The basket and tablet of a shopping cart robot hang on one steel column. This is the column's foot, which joins it to the base. Positions are x/y in mm from the drive axle's midpoint, with y rearward.

- Two upright tubes are welded on top at x ±75, from y -299 to -259, each 20 mm wide. Upright ribs, 6 mm thick, run on from them to y -112.
- Four M8 bolts go down through the deck, 3 mm aluminium, into posts at ±39.25/-195.25 and ±52/-122.
- A laser scanner, 60 mm in diameter, stands up through it at 0/-272 and must stay free all round.
- Cable bushings with 23 mm heads sit on the deck below at ±18/-160.
- Worst load: 160 N m, tilting the column rearward.
- The shell in front is curved: it leaves room to y -320 in the middle, but only to y -306 at x ±92.
- Indoor use; 100 a year.

Because tubes and ribs are welded to it, the sole is mild steel, S235, laser cut from 6 mm plate and powder coated after welding.

The thin deck gives under the sole's rear edge, so the column tilts about the rear pair of posts, at y -122. The front pair of bolts lies 73 mm ahead of that, so each pulls at most 160 N m / 0.073 m / 2 = 1.1 kN, which is light for M8.

The plate is 184 mm wide and 195 mm long. It reaches 7 mm outside the tubes and 4 mm ahead of them, which gives the weld a ledge. The ribs carry the bending from the tubes back to the bolts, so the plate itself can stay thin.

A slot 72 mm wide, open to the front, leaves 6 mm around the scanner. A second opening, 64 x 44 mm with round corners, clears both cable bushings.

The part in CadQuery (millimetres):

```python
"""Spine sole."""

import cadquery as cq

SIDES = (-1, 1)
CLEAR = {3: 3.4, 4: 4.5, 5: 5.5, 6: 6.6, 8: 9}  # clearance holes


def pairs(*points):
    """Each point on the left and on the right."""
    return [(side * x, *rest) for x, *rest in points for side in SIDES]


CASTOR_X, CASTOR_Y = 70, 221
CASTOR_HX = 61.5
CASTOR_HY = 51.5
ROCKER_Y = -122
NOSE_PILLARS = pairs((CASTOR_X - CASTOR_HX / 2, CASTOR_HY / 2 - CASTOR_Y))  # one bolt of each castor goes into a pillar
SHAFT_PILLARS = pairs((52, ROCKER_Y))
FRONT_PILLARS = NOSE_PILLARS + SHAFT_PILLARS
GROMMETS = pairs((18, -160))
SCANNER_Y = -272
SCANNER = (60, 60, 86)
PLATE_T = 6
SOLE_X, SOLE_YS = 92, (-303, -108)


def rounded_plate(width, height, radius, y):
    return (
        cq.Workplane("XY")
        .center(0, y)
        .rect(width, height)
        .extrude(PLATE_T)
        .edges("|Z")
        .fillet(radius)
    )


scanner_slot = (
    cq.Workplane("XY")
    .center(0, SCANNER_Y - 30)
    .slot2D(60 + SCANNER[0] + 12, SCANNER[0] + 12, 90)
    .extrude(PLATE_T)
)
pillar_holes = cq.Workplane("XY").pushPoints(FRONT_PILLARS).circle(CLEAR[8] / 2).extrude(PLATE_T)

sole = (
    rounded_plate(2 * SOLE_X, SOLE_YS[1] - SOLE_YS[0], 4, sum(SOLE_YS) / 2)
    .cut(scanner_slot)
    .cut(rounded_plate(64, 44, 10, GROMMETS[0][1]))
    .cut(pillar_holes)
)

result = sole
```
